With the power off, a fitter turns a small motor's upper shaft by hand to raise or lower a focusing lens. The part wanted is what he grips.

- Shaft: 5 mm in diameter, upright, with a flat 2 mm from its axis along the last 12 mm.
- The shaft also turns under power, at up to 450 rpm, beside people's hands and loose leads.
- Hand torque is up to 0.1 N m.
- A camera tube 38 mm in diameter stands parallel, its axis 63 mm away; fingers need 20 mm between.
- It must come off with a hexagon key, so that the motor can be changed.
- 120 are needed a year.

Since the shaft spins under power, the grip must be a plain disc without handle or finger hole. It is turned from aluminium 6061-T6 bar, 36 mm in diameter and 12 mm long, the length of the shaft's flat. The rim edges have 1 mm chamfers.

At that diameter 0.1 N m needs under 6 N at the rim, and 63 − 19 − 18 = 26 mm remain to the camera tube for fingers.

The bore is 5 mm with a small lead-in at the lower end. One M4 thread runs from the rim to the bore at half length. A 12 mm set screw there bears on the flat, so the knob cannot slip round, and its outer end stays 4 mm below the rim where it catches nothing.

The part in CadQuery (millimetres):

```python
"""Focus knob."""

import cadquery as cq

KNOB_D, KNOB_LONG = 36, 12


def turned(*outline):
    """A half section of (diameter, z), revolved about z."""
    return (
        cq.Workplane("XZ")
        .polyline([(d / 2, z) for d, z in outline])
        .close()
        .revolve(360, (0, 0), (0, 1))
    )


def tap(m):
    """A thread at its major diameter."""
    return cq.Workplane("YZ", origin=(0, 0, KNOB_LONG / 2)).circle(m / 2).extrude(KNOB_D)


def knob(bore):
    body = turned((bore + 1, 0), (KNOB_D - 2, 0), (KNOB_D, 1), (KNOB_D, KNOB_LONG - 1), (KNOB_D - 2, KNOB_LONG), (bore, KNOB_LONG), (bore, 0.5))
    return body.cut(tap(4))


result = knob(5)
```
